A ball screw moves a measuring machine's bridge. Its nut sits in a plate that must push the bridge along, yet stay free to wander sideways as the screw turns. Four of these parts pass the push.

- Each sits in an aluminium finger 14 mm thick, threaded M12 × 1, with a locknut 6 mm high on the far side.
- It bears on the flat end of a hardened roller, 10 mm across and 60 HRC, which lies 6 mm from the finger.
- Peak push: 500 N, shared by the two that face it.
- All play must be set out at assembly.
- Yearly need: 480.

Each stud takes 250 N on a flat face that slides past it by small amounts. A flat end would bear on its edge as soon as the plate yawed. A small ball of 3 mm radius would press with over 4 GPa. I crown the end to a 30 mm radius: the contact pressure falls to about 900 MPa, which hardened steel bears, and a little yaw only moves the contact point.

The crown is 8 mm across and stays within the 10 mm roller. A short cone joins it to the thread, which begins 4 mm behind the tip and so fills the whole finger.

M12 × 1 sets the play finely. The stud is 36 mm long and stands 10 mm out of the locknut, with a 5 mm hexagon socket in its end for the key. It is turned from C45, with the tip hardened.

CAD program (OpenSCAD, mm):

```openscad
// Thrust stud. Crowned, so that it bears the peak thrust on a flat anvil at 900 MPa.

$fn = 96;
eps = 0.01;

CROWN_R = 30;
STUD_L = 36;

// Cylinder from z0 to z1 along the axis.
module rod(d, z0, z1) {
    translate([0, 0, z0])
        cylinder(d = d, h = z1 - z0);
}

module hexagon(flats, z0, z1) {
    translate([0, 0, z0])
        cylinder(r = flats / 2 / cos(30), h = z1 - z0, $fn = 6);
}

SOCKET_FLATS = 5;
SOCKET_DEPTH = 5;
CROWN_EDGE = 4;  // radius at which the crown meets the cone
CROWN_NECK = 4;  // height at which the cone meets the thread

// M12 x 1, with a hexagon socket and a hardened tip: a sphere of that radius as far as edge, and a cone to the neck.
module stud(length, radius, edge, neck) {
    steps = 16;
    sweep = asin(edge / radius);
    crown = [for (i = [0:steps])
        let (a = sweep * i / steps)
        [radius * sin(a), radius * (1 - cos(a))]];

    difference() {
        rotate_extrude()
            polygon(concat(crown, [
                [6, neck],
                [6, length - 0.8],
                [5.2, length],
                [0, length]
            ]));
        rod(SOCKET_FLATS + 0.1, length - SOCKET_DEPTH - 2, length + eps);
        hexagon(SOCKET_FLATS, length - SOCKET_DEPTH, length + eps);
    }
}

stud(STUD_L, CROWN_R, CROWN_EDGE, CROWN_NECK);
```
